Background: a wrist pivot has two taper roller bearings in a boss, on a 40 mm shaft. This ring fills the space between one bearing and the side plate next to it.
- The bearing's inner ring ends 11 mm from the plate's inner face.
- A shaft seal, 50 x 68 x 8 mm, sits in the boss over that space and needs a surface to run on.
- The shaft's nut clamps plate, ring and inner bearing ring together, so the ring's length locates the bearing.
- Shaft, plate and ring turn together, through about 120° in the boss, in dusty air with grease inside.
- It must slip on by hand before the shaft goes through.
- 200 a year.

The ring does two jobs, as spacer and as the seal's track. Its length is the 11 mm between plate and bearing, and its outside is the seal's 50 mm.

The bore is 40.2 mm. The ring needs no fit on the shaft, because the nut clamps it by its faces, and the 0.2 mm of play lets the shaft pass through it during assembly. The faces still have about 550 mm² to carry the clamping force.

It is turned from C45 tube, with an allowance for grinding. Turning alone won't do for the seal's track: the tool leaves a fine spiral, along which grease creeps out under the lip, and dust at the lip wears a groove in soft steel. So the ring is hardened to about 55 HRC, and its outside is then plunge-ground, with no feed along the ring, to Ra 0.2 to 0.8 µm. The two faces are ground parallel after hardening, so the bearing isn't clamped askew. Chamfers of 0.5 mm on all edges keep burrs off the seal's lip and off the faces that locate the bearing.

The part in CadQuery (millimetres):

```python
"""Wrist collar."""

import cadquery as cq

PIVOT_BEARING_BORE = 40
PIVOT_SEAL_BORE = 50
PIVOT_SEAL_WIDTH = 8
BOSS_L = 144
BLOCK_W = 150
COLLAR_L = (BLOCK_W - BOSS_L) / 2 + PIVOT_SEAL_WIDTH


def ring(bore, od, length, chamfer=0.5):
    return (
        cq.Workplane("XY")
        .circle(od / 2)
        .circle(bore / 2)
        .extrude(length)
        .faces("<Z or >Z")
        .edges()
        .chamfer(chamfer)
    )


collar = ring(PIVOT_BEARING_BORE + 0.2, PIVOT_SEAL_BORE, COLLAR_L)

result = collar
```
